We need 50,000 a year of the fixed half of a clip that holds a heat sink on a 35 mm hat rail (34.7 to 35.3 wide, 1 mm lips against the sink's underside, panel 7.5 behind their front) or on a flat panel with M4 screws. From the rail's centre line and the sink's underside: the sink has a lengthways slot 33.5 wide, 3.6 deep, closed to 31.2 by 2 mm lips, with an M4 thread mid-roof and end faces at 37.5; a sliding latch at the lower end stands 4 mm behind the underside, has two 1 mm catches at 8 mm centres whose heels rest at 20.8 and move out 2.8, and a 3.4 mm wide slot whose outer end must stop at 38.7; its spring, bore 2.6, pushes outwards with up to 18 N at 37.5, 1 mm behind the underside. The upper lip may pull with 86 N, the latch with 150 N.

Stamped from 1.2 mm S355 in a progressive die, the frame needs no hardening. It is a channel 36 wide, its floor 5.2 mm behind the sink, parted at the rail and joined by a 33 mm bridge in the sink's slot. An embossed seat 0.2 high meets the roof under one screw, and the slot's lips back the bridge's edges.

Two hooks blanked in the walls reach 1.7 mm behind the upper lip. The bridge bends hardest, beside its seat, and needs a pull test. Stops 35.5 from the lip's seat keep the rail in the hooks. The hook end stops at 26.5, so that it clears the panel when tilted on.

Slots 1.6 wide guide the catches and end at 23.6, which stops the heels after 2.8 mm. A 2.8 mm post, wider than the spring's bore, seats the spring and stops the latch. A 5 mm fork and an ear past the sink's end take the panel screws.

The model, in CadQuery:

```python
"""Clip frame. Origin: middle of the seated rail, level with the floor's underside."""

from math import radians, tan

import cadquery as cq

LENGTH = 75
SLOT_DEPTH = 3.6
LIP_T = 2
SCREW_HOLE_D = 4.8
RAIL_W, RAIL_T, RECESS_L = 35, 1, 35.5  # the recess runs from the lip's seat in the hooks to the stops
HOOK_REACH, HOOK_ANGLE = 1.7, 30
CATCH_REACH = 2
FRAME_W, FRAME_H, WALL_H, LATCH_END_Y = 36, 5.2, 5, 35.5
FRAME_T, FRAME_BEND_R, FRAME_CORNER_R, RELIEF_W = 1.2, 1, 0.6, 1.5
EAR_W, EAR_L, EAR_R, EAR_HOLE_D, EAR_NOTCH = 10.5, 11.5, 1.5, 5, 3
EAR_X, EAR_Y = (FRAME_W - EAR_W) / 2, LATCH_END_Y + EAR_L - EAR_W / 2
POST_W, POST_H = 2.8, 10.3
HOOK_END_Y, FORK_Y = 26.5, 24  # the hook end is short, to clear the panel when the sink is tilted onto a rail
BRIDGE_W, BRIDGE_Y, RISER_W, RELIEF_Y, BOSS_D, LEAD_IN = 33, 16, 30, 20.7, 10, 1.4
SETBACK, GUIDE_H = 1.2, 4.9  # the latch's riser stands back from the rail, to guide the slider all through its stroke
SLOT_PLAY = 0.2  # between the bridge and the slot's lips, so that the clip slides in by hand
BRIDGE_Z, ROOF_Z = FRAME_H + LIP_T + SLOT_PLAY, FRAME_H + SLOT_DEPTH
BOSS_H = ROOF_Z - BRIDGE_Z - FRAME_T
SLIDER_W = 9
SLIDER_T = 1
TRAVEL = 2.8
PLAY = 0.3
CATCH_L = 5.3
TIP_R = 0.3
GUIDE_Y = RAIL_W / 2 - CATCH_REACH + CATCH_L + TRAVEL


def bent_strip(points, thickness, radius):
    """Section of a strip bent along a middle line, with the given inside radius."""
    points = [cq.Vector(*point) for point in points]
    ways = [(after - here).normalized() for here, after in zip(points, points[1:])]
    left, right = [], []
    for point, way_in, way_out in zip(points, ways[:1] + ways, ways + ways[-1:]):
        turn = way_in.cross(way_out).z
        shift = cq.Vector(0, 0, 1).cross(way_in + way_out) * (thickness / 2 / (1 + way_in.dot(way_out)))
        left_r = right_r = 0
        if turn > 0:
            left_r, right_r = radius, radius + thickness
        elif turn < 0:
            left_r, right_r = radius + thickness, radius
        left.append((point.x + shift.x, point.y + shift.y, left_r))
        right.append((point.x - shift.x, point.y - shift.y, right_r))
    return rounded_polygon(right + left[::-1])


def rounded_polygon(corners):
    """Sketch through corners (x, y, radius)."""
    points = [(x, y) for x, y, _ in corners]
    sketch = cq.Sketch().polygon(points + points[:1])
    for x, y, radius in corners:
        if radius:
            sketch = sketch.reset().vertices(cq.selectors.NearestToPointSelector((x, y, 0))).fillet(radius)
    return sketch.reset()


def edges_at(part, points):
    """The edge whose middle lies nearest to each point."""
    return [part.edges(cq.selectors.NearestToPointSelector(point)).val() for point in points]


def frame_jaws():
    """Corners (y, z, radius) of the walls' inner ends: the stop beside the rail's lower lip, the hook behind its upper lip."""
    slope, lip, under = tan(radians(HOOK_ANGLE)), FRAME_H - RAIL_T, FRAME_T + FRAME_BEND_R
    edge, tip, r = RAIL_W / 2 - RECESS_L, RAIL_W / 2 - HOOK_REACH, FRAME_CORNER_R
    stop = [(-RELIEF_Y - SETBACK, under, 0), (edge - LEAD_IN, under, r), (edge, under + LEAD_IN, r), (edge, WALL_H, TIP_R)]
    hook = [(RELIEF_Y, under, 0), (tip, under, r), (tip, lip - HOOK_REACH * slope, r), (RAIL_W / 2 + (WALL_H - lip) / slope, WALL_H, r)]
    return stop, hook


mid = FRAME_T / 2
wall_x, riser_y, post_y = FRAME_W / 2 - mid, RECESS_L / 2 + mid, -LENGTH / 2 - mid
riser = [(riser_y, BRIDGE_Z + mid), (riser_y, mid), (RELIEF_Y, mid)]

# Channel, parted at the rail
channel = bent_strip([(-wall_x, WALL_H), (-wall_x, mid), (wall_x, mid), (wall_x, WALL_H)], FRAME_T, FRAME_BEND_R)
frame = (
    cq.Workplane("XZ", origin=(0, HOOK_END_Y, 0))
    .placeSketch(channel)
    .extrude(HOOK_END_Y + LATCH_END_Y)
    .cut(cq.Workplane(origin=(0, -SETBACK / 2, 0)).box(FRAME_W, 2 * RELIEF_Y + SETBACK, 2 * FRAME_H))
)

# Stops and fixed hooks, in the plane of the walls
for root, *jaw in frame_jaws():
    section = rounded_polygon([root, *jaw, (root[0], WALL_H, 0)])
    for x in (-wall_x, wall_x):
        frame = frame.union(cq.Workplane("YZ", origin=(x, 0, 0)).placeSketch(section).extrude(mid, both=True))

# Bridge over the rail; the lips of the sink's slot back its edges under a hard pull
bridge = bent_strip([(-y - SETBACK, z) for y, z in reversed(riser)] + riser, FRAME_T, FRAME_BEND_R)
frame = frame.union(cq.Workplane("YZ").placeSketch(bridge).extrude(RISER_W / 2, both=True))
frame = frame.union(
    cq.Workplane(origin=(0, -SETBACK / 2, BRIDGE_Z))
    .rect(BRIDGE_W, 2 * BRIDGE_Y + SETBACK)
    .extrude(FRAME_T)
    .edges("|Z")
    .fillet(FRAME_CORNER_R)
)

# Embossed seat, screwed to the slot's roof
boss = cq.Solid.makeCone(BOSS_D / 2 + BOSS_H, BOSS_D / 2, BOSS_H)
frame = (
    frame.union(boss.translate(cq.Vector(0, 0, BRIDGE_Z + FRAME_T)))
    .cut(boss.translate(cq.Vector(0, 0, BRIDGE_Z)))
    .cut(cq.Workplane().circle(SCREW_HOLE_D / 2).extrude(2 * ROOF_Z))
)

# Panel ear, relieved at the wall's end
ear = rounded_polygon([
    (EAR_W, 0, 0),
    (EAR_NOTCH, 0, 0),
    (EAR_NOTCH, -RELIEF_W, FRAME_CORNER_R),
    (0, -RELIEF_W, FRAME_CORNER_R),
    (0, -EAR_L, EAR_R),
    (EAR_W, -EAR_L, EAR_R),
])
frame = (
    frame.union(cq.Workplane(origin=(-FRAME_W / 2, -LATCH_END_Y, 0)).placeSketch(ear).extrude(FRAME_T))
    .cut(cq.Workplane(origin=(-EAR_X, -EAR_Y, 0)).circle(EAR_HOLE_D / 2).extrude(FRAME_T))
)

# Fork, which slides under the head of the second panel screw
frame = frame.cut(
    cq.Workplane(origin=(0, HOOK_END_Y, 0))
    .slot2D(2 * (HOOK_END_Y - FORK_Y) + EAR_HOLE_D, EAR_HOLE_D, 90)
    .extrude(FRAME_T)
)

# Two greased slots guide the catches; their ends stop the heels when the slider is pulled
frame = frame.cut(
    cq.Workplane(origin=(0, -GUIDE_Y / 2, 0))
    .rarray(SLIDER_W - SLIDER_T, 1, 2, 1)
    .rect(SLIDER_T + 2 * PLAY, GUIDE_Y)
    .extrude(GUIDE_H)
    .edges("|Z")
    .fillet(PLAY)
)

# Post: spring seat and the slider's stop off the rail, backed by the sink's end face
post = bent_strip([(-LATCH_END_Y, mid), (post_y, mid), (post_y, POST_H)], FRAME_T, FRAME_BEND_R)
frame = frame.union(
    cq.Workplane("YZ")
    .placeSketch(post)
    .extrude(POST_W / 2, both=True)
    .edges("|Y and >Z")
    .fillet(FRAME_CORNER_R)
)

# Radii in the punched corners
pairs = [(POST_W / 2, -LATCH_END_Y, mid), (EAR_HOLE_D / 2, HOOK_END_Y, mid)]
pairs += [(wall_x, y, WALL_H) for y in (-LATCH_END_Y, HOOK_END_Y)]
for y, z in ((RELIEF_Y, mid), (BRIDGE_Y, BRIDGE_Z + mid)):
    pairs += [(RISER_W / 2, y, z), (RISER_W / 2, -y - SETBACK, z)]
corners = [(side * x, y, z) for x, y, z in pairs for side in (-1, 1)]
corners += [(x - FRAME_W / 2, -LATCH_END_Y, mid) for x in (EAR_NOTCH, EAR_W)]
result = frame.newObject(edges_at(frame, corners)).fillet(FRAME_CORNER_R)
```
